- Rear of a touchscreen housing that hangs in a forklift's cab. The whole housing is carried through this part.
- Datum: the centre of the screen's face, x to the right, y up, z toward the viewer.
- Front tray: 316 x 306 mm inside, open at the rear, its edge at z = -60. M4 screws come through its top and bottom walls at x = -110 and 110, z = -44.
- Hanger: a 12 mm steel plate on edge, which meets the rear at x = -90 over a height of 170 mm.
- Two 9 mm leads enter from behind near x = -40, y = 62, through a grommet for a 30 mm hole.
- An emergency stop button on the face, at x = 125, may be struck with 200 N.
- The tray must come off for repairs while the housing hangs.
- 150 a year.

The hard blow decides the thickness. A force of 200 N on the stop button acts 215 mm from the hanger and bends the rear with 43 N m along a 170 mm line. In 3 mm plate that is 43,000 / 255 = 169 MPa, below the yield of S235. In 2 mm it would be 380 MPa and the back would stay bent.

The part is a U, laser-cut and folded with 3 mm inside radii. Its two flanges, 26 mm deep, lie against the tray's top and bottom walls. Each has two 5.4 mm holes for pressed-in M4 nuts, so the tray unscrews from outside while this part stays on the hanger.

It is 304 mm wide, which leaves 6 mm at each side. It is 305 mm high, 0.5 mm clear at top and bottom. At 306 mm, the same as the tray's inside, nothing would be left for paint and folding errors, and the tray could jam. The M4 screws draw the walls onto the flanges. The hanger is welded to the plain rear face. One 30 mm hole takes the grommet.

CAD program (FreeCAD, mm):

```python
"""Screen case back."""

import FreeCAD as App
import Part
from FreeCAD import Vector

CASE_SIZE = (320, 310, 60)
CASE_INLET = (-40, 62)


def block(w, h, bottom, top, radius):
    """Block of half sizes w, h, with its two long bottom edges rounded."""
    box = Part.makeBox(2 * w, 2 * h, top - bottom, Vector(-w, -h, bottom))
    edges = [
        e for e in box.Edges
        if abs(e.CenterOfMass.z - bottom) < 1e-6 and abs(abs(e.CenterOfMass.y) - h) < 1e-6
    ]
    return box.makeFillet(radius, edges)


def folded(w, h, bottom, top, thickness, radius):
    """Bent sheet, open at the top and at both ends. radius is the inside one."""
    outer = block(w, h, bottom, top, radius + thickness)
    inner = block(w + 1, h - thickness, bottom + thickness, top + 1, radius)
    return outer.cut(inner)


CASE_SCREWS = (-110, 110)


def make_case_back():
    w, h, d = CASE_SIZE[0] / 2 - 8, CASE_SIZE[1] / 2 - 2.5, CASE_SIZE[2]  # 0.5 clear of the tray's 2 mm walls at top and bottom
    back = folded(w, h, -d, 26 - d, 3, 3)
    holes = [
        Part.makeCylinder(5.4 / 2, 2 * h + 2, Vector(x, -h - 1, 16 - d), Vector(0, 1, 0))
        for x in CASE_SCREWS
    ]
    holes.append(Part.makeCylinder(30 / 2, 5, Vector(*CASE_INLET, -d - 1)))
    return back.cut(holes)


result = make_case_back()
Part.show(result)
```
